Eleven of these link the tubes of a condenser into one path, which makes 16,500 a year. Each joins two belled copper mouths whose centres are 25.4 apart; a mouth is 8.04 in bore and 5.5 deep, and is brazed with a torch. A filter housing stands 25.5 beyond the mouths, so the part must end before that. Hot R410A and its oil flow through it, and it must bear 52 bar.

A short U of the same metal as the mouths brazes easily and expands with them, so this is a bent piece of soft copper tube.

Its outside diameter of 7.938 leaves 0.1 of play in the mouth, a gap that draws the filler in. With a wall of 0.75, 52 bar causes 5.2 × 6.44 / 1.5 = 22 MPa.

The centre-line radius is 12.7, half the distance between the mouths, so one continuous half circle joins the legs.

Each leg is straight for 12.3. The mouth takes 5.5 of that, and 6.8 stays bare, so the joint lies on round tube and not on the bend, and the flame can reach it. The crown then ends 23.5 beyond the mouths, 2 short of the filter housing.

CAD program (CadQuery, mm):

```python
"""Return bend."""

import cadquery as cq

X_FINS = -84
TUBE_PITCH = 25.4
HAIRPIN_D = 7.938
HAIRPIN_WALL = 0.75
X_MOUTHS = X_FINS - 7.5
BELL = 5.5
X_TURN = X_MOUTHS - 19.5
X_LACED = X_MOUTHS + BELL

radius = TUBE_PITCH / 2

centre_line = (
    cq.Workplane("XZ")
    .moveTo(X_LACED, 0)
    .lineTo(X_TURN + radius, 0)
    .tangentArcPoint((X_TURN, radius), relative=False)
    .tangentArcPoint((X_TURN + radius, TUBE_PITCH), relative=False)
    .lineTo(X_LACED, TUBE_PITCH)
    .wire()
)

result = (
    cq.Workplane("YZ", origin=(X_LACED, 0, 0))
    .circle(HAIRPIN_D / 2)
    .circle(HAIRPIN_D / 2 - HAIRPIN_WALL)
    .sweep(centre_line, clean=False)
)
```
